The face of a printing head, 200,000 a year, has to come off by hand for service. It closes a case 58 mm wide and 113 mm high (z = −70 to 43 from the feed shaft, which lies on the middle plane) whose rim stands at y = −19, y counting backward. The case's walls are 1.5 mm thick and have windows 7.4 mm high, centred on z = 22 and −38 on both sides, from 2.9 to 5.8 mm behind the rim. A smoked display, 51.2 × 61.5 mm at its foot and tapering by 1° a side, reaches forward to y = −40 between z = −24.5 and 37, and must show. Two openings in the case run out to its rim and need closing there: one in the roof, 27.6 mm wide at the rim and narrowing by 3° a side, up to an inlet at y = −11.6, and a slot in the right wall from z = −52.4 to −47. Inside the left wall stands a fan, its outer face 26 mm from the middle plane and its front edge at y = −14, from z = −60 to −35.

For removal by hand there are no screws. The cover is a shallow tray in PC-ABS, 21 mm deep with 1.5 mm walls, and four hooks hold it in the case's windows by 0.5 mm.

Each hook reaches only 4.6 mm past the rim, too short to bend that far by itself. It stands on a rib that runs down the inside of the side wall, so the wall bows in with it; squeezing the sides is meant to release the cover. The fan sets the hooks' length. At 5.4 mm the tip of the lower left one would reach 0.4 mm past the fan's front edge and only 0.24 mm outside it, and would meet the fan before the barb had come in by 0.5 mm. At 4.6 mm it ends 0.4 mm in front of the fan and can swing in past its face. The price is a steeper lead-in on the barbs, 40° instead of 25°, so the cover takes a firmer push to fit.

The front opening is 51 × 61.3 mm. The display's taper has narrowed it by then, which leaves about 0.2 mm all round, so the display fills the face flush.

Two tongues reach back past the rim. One fills the roof's notch up to the inlet; the other, 6 mm long, closes the front end of the slot on the right. The notch narrows faster than the roof's tongue, so the tip sets the tongue's width: with 27 mm at its root it would measure 26.85 mm at its tip in a notch of 26.87 mm, and bind. It is 26.6 mm wide at its root, which leaves 0.2 mm a side at the tip and 0.5 mm at the rim. The front edge is rounded by 2.4 mm, and the walls draft 0.6° toward it.

The model, in build123d:

```python
"""Front cover."""

from build123d import *

DRAFT = 0.6  # moulded walls
WALL = 1.6  # only sets the radius below; this cover's walls are CASE_WALL
INSIDE_R = WALL / 2  # corners inside the mouldings
HEAD_HALF, HEAD_TOP, HEAD_BOTTOM, HEAD_R, CASE_WALL = 29, 43, -70, 4.5, 1.5
HEAD_FRONT = -40
CASE_FRONT = -19
FRONT_HOOKS = (22, -38)
HOOK_WIDTH = 7
BARB = 0.5
DISPLAY = -25.6, 25.6, -24.5, 37
INLET_DEPTH = 11.6
SINK_TOP = -33.5
FIN_PITCH = 2.4
SLIT_BOTTOM = SINK_TOP - 6 * FIN_PITCH
CUTTER_PIVOT = (19.5, 9)
CUTTER_TOP = SLIT_BOTTOM - 0.1


def outline(*corners):
    """A closed outline through corners (a, b) or (a, b, radius)."""
    with BuildSketch() as sketch:
        Polygon(*(corner[:2] for corner in corners), align=None)
        for a, b, radius in (corner for corner in corners if len(corner) == 3 and corner[2]):
            fillet(sketch.vertices().sort_by_distance((a, b, 0))[0], radius)
    return sketch.sketch


def rect(a0, a1, b0, b1, radius=0):
    return outline((a0, b0, radius), (a1, b0, radius), (a1, b1, radius), (a0, b1, radius))


def slot(d, start, end):
    with BuildSketch() as sketch:
        SlotCenterPoint(tuple((a + b) / 2 for a, b in zip(start, end)), end, d)
    return sketch.sketch


def both_sides(sketch):
    return [sketch, sketch.mirror(Plane.YZ)]


def prisms(sketch, axis, start, end, draft=0):
    """A sketch drawn along an axis, narrowing from start to end by the draft. Its coordinates are the other two axes, in the order x, y, z."""
    plane = {"x": Plane.YZ.offset(start), "y": Plane.XZ.offset(-start), "z": Plane.XY.offset(start)}[axis]
    rise, solids = (start - end if axis == "y" else end - start), []
    for face in [face for piece in (sketch if isinstance(sketch, list) else [sketch]) for face in piece.faces()]:
        face = face if face.normal_at().Z > 0 else -face
        solid = Solid.extrude(face, (0, 0, abs(rise)))
        if draft:
            solid = solid.draft(solid.faces().sort_by(Axis.Z)[1:-1], Plane.XY, draft)
        solids.append((solid if rise > 0 else solid.mirror(Plane.XY)).moved(plane.location))
    return solids


def pad(*sizes):
    add(prisms(*sizes))


def pocket(*sizes):
    add(prisms(*sizes), mode=Mode.SUBTRACT)


def room(sketch, axis, start, end, draft):
    """The hollow of a moulding, rounded where its walls meet its floor."""
    solid = prisms(sketch, axis, start, end, draft)[0]
    return solid.fillet(INSIDE_R, solid.faces().sort_by({"x": Axis.X, "y": Axis.Y, "z": Axis.Z}[axis])[-1 if end > start else 0].edges())


def hollow_out(*sizes):
    add(room(*sizes), mode=Mode.SUBTRACT)


def head_outline(wall, bottom=HEAD_BOTTOM, corner=HEAD_R):
    half, r = HEAD_HALF - wall, HEAD_R - wall
    low = max(corner - wall, 0)
    return outline((-half, bottom + wall, low), (half, bottom + wall, low), (half, HEAD_TOP - wall, r), (-half, HEAD_TOP - wall, r))


def hook(half, rim, way, root, z):
    """A snap hook inside each side wall of a cover; it reaches into a window of the case, and ends 0.4 in front of the fan."""
    inner, face = half - CASE_WALL - 1.35, half - CASE_WALL - 0.15
    heights = z - HOOK_WIDTH / 2, z + HOOK_WIDTH / 2
    pad(both_sides(rect(inner - 0.2, half - 1, heights[0] - 0.25, heights[1] + 0.25)), "y", root, rim, DRAFT)
    pad(both_sides(outline((inner, rim), (face, rim), (face, rim + way * 3), (face + BARB + 0.15, rim + way * 3), (face + BARB + 0.15, rim + way * 3.6), (face - 0.2, rim + way * 4.6), (inner + 0.1, rim + way * 4.6))), "z", *heights)


CUTTER_SLOT = CUTTER_TOP - 4.4, CUTTER_TOP + 1, CASE_FRONT, CUTTER_PIVOT[1] + 0.4  # the slot in the case's right wall, through which a cutter's lever sticks out: z from, to; y from the rim, to
TONGUE_SLOT = 2, (-1.5, -16.5), (1.5, -16.5)

left, right, bottom, top = DISPLAY
with BuildPart() as cover:
    pad(head_outline(0), "y", CASE_FRONT, HEAD_FRONT, DRAFT)
    fillet(cover.faces().sort_by(Axis.Y)[0].edges(), 2.4)
    hollow_out(head_outline(CASE_WALL), "y", CASE_FRONT, HEAD_FRONT + CASE_WALL, DRAFT)
    for z in FRONT_HOOKS:
        hook(HEAD_HALF, CASE_FRONT, 1, HEAD_FRONT + CASE_WALL, z)
    pocket(rect(left + 0.1, right - 0.1, bottom + 0.1, top - 0.1, 5.9), "y", HEAD_FRONT, HEAD_FRONT + CASE_WALL)
    # a tongue closes the case's notch in front of the inlet, with 0.2 a side at its tip
    pad(rect(-13.3, 13.3, HEAD_TOP - CASE_WALL, HEAD_TOP), "y", CASE_FRONT, -INLET_DEPTH - 0.2, DRAFT)
    pocket(slot(*TONGUE_SLOT), "z", HEAD_TOP, HEAD_TOP - 2)
    # another closes the front end of the cutter's slot
    pad(rect(HEAD_HALF - CASE_WALL, HEAD_HALF, CUTTER_SLOT[0] + 0.15, CUTTER_SLOT[1] - 0.15), "y", CASE_FRONT, CASE_FRONT + 6, DRAFT)

result = cover.part
```
